- Four of these hold up the waste-water tank of a floor robot, above its battery. With 300 robots a year that makes 1200.
- Datum: the floor plate's top face, midway between the four; x along the robot, y across.
- They stand at x ±160, y ±385.
- Above them, two crossbars 30 wide run across the robot at x ±160, undersides at height 221. Everything here is welded steel.
- The battery, 280 long in x, stands between the front and rear pairs and must slide out sideways.
- The side panel's inner face is about 74 outboard of the support's centre at the front pair, and about 92 at the rear pair.
- Load on each: 600 N down, three times that over thresholds. Hard braking adds about 150 N along x at the top.
- Damp; painted with the frame.

Strength hardly matters here; the battery's way out does. With centres 320 mm apart and a 280 mm battery, a support may be at most 40 mm deep. A 30 mm square tube leaves 5 mm on each side and matches the crossbar's width.

It is S235 tube with a 2 mm wall, sawn square to 221 mm, so it needs no tool and welds straight to plate and crossbar.

The shock load of 1800 N on about 214 mm² of steel is 8 MPa. If braking bent it as a free post, 150 N × 221 mm = 33 N m on about 1800 mm³ would give 18 MPa. The crossbar hardly reduces that, as it tips along with both its supports, but S235 yields only at 235 MPa. Nothing is screwed to it, so it has no holes.

The model, in OpenSCAD:

```openscad
// Stump. Its origin is the middle of the tube, 110.5 above the floor plate's top face; z is up.

$fn = 96;

TUBE = [30, 2, 4];
FLOOR_Z = [425, 429];
TRAY_Z = [680, 683];
STUMP_L = TRAY_Z[0] - TUBE[0] - FLOOR_Z[1];

eps = 0.01;

module rounded_square(size, r) {
    offset(r = r)
        square(size - 2 * r, center = true);
}

module tube(section, length) {
    size = section[0];
    wall = section[1];
    r = section[2];

    difference() {
        linear_extrude(height = length, center = true)
            rounded_square(size, r);
        linear_extrude(height = length + 2 * eps, center = true)
            rounded_square(size - 2 * wall, r - wall);
    }
}

tube(TUBE, STUMP_L);
```
